- Seals the lid over a fuse tray in the roof of an outdoor vehicle against rain and hose jets (IP65).
- It lies inside a welded steel rim, 346 × 106 mm inside with 10 mm corners.
- A ledge within the rim carries it. The ledge's own opening is 330 × 90 mm with 6 mm corners.
- The closed lid, 3 mm steel sheet, rests on the rim, 4 mm above the ledge.
- Eight M6 bolts outside the seal, 110 mm apart along the long sides, hold the lid.
- The lid comes off whenever a fuse is changed, and the seal must stay in place and spring back.
- Air up to 40 °C.
- 30 a year.

The rim stops the lid at 4 mm, so the bolts can't crush the seal and its squeeze depends only on its free thickness. I take 6 mm: it closes by a third, enough to even out welded steel between bolts 110 mm apart.

Closed-cell EPDM foam suits this. It takes up no water, stands weather, and is soft enough for a 3 mm lid to press down.

The ring is cut in one piece, 345.4 × 105.4 mm outside and 330 × 90 mm inside, so no corner has a joint that could leak. The 0.3 mm all round lets it drop into the rim without buckling. The band is 7.7 mm wide and ends flush with the ledge, where it doesn't catch fingers or fuses. It is glued to the ledge, so it stays there when the lid comes off. At 30 a year a laser cuts it from sheet without a die.

The model, in CadQuery:

```python
"""Fuse hatch gasket."""

import cadquery as cq

WELD_GAP = 0.3
GASKET_T = 6
FUSE_HATCH = (374, 134)
FUSE_RIM_W = 14
FUSE_SEAT_W = 8


def block(size, radius):
    """A block that stands on the XY plane, with rounded upright edges."""
    return cq.Workplane("XY").box(*size, centered=(True, True, False)).edges("|Z").fillet(radius)


def inside_lid(by, t, lid):
    return lid[0] - 2 * by, lid[1] - 2 * by, t


t = GASKET_T

frame = block(inside_lid(FUSE_RIM_W + WELD_GAP, t, FUSE_HATCH), 10).cut(
    block(inside_lid(FUSE_RIM_W + FUSE_SEAT_W, t, FUSE_HATCH), 6)
)

result = frame
```
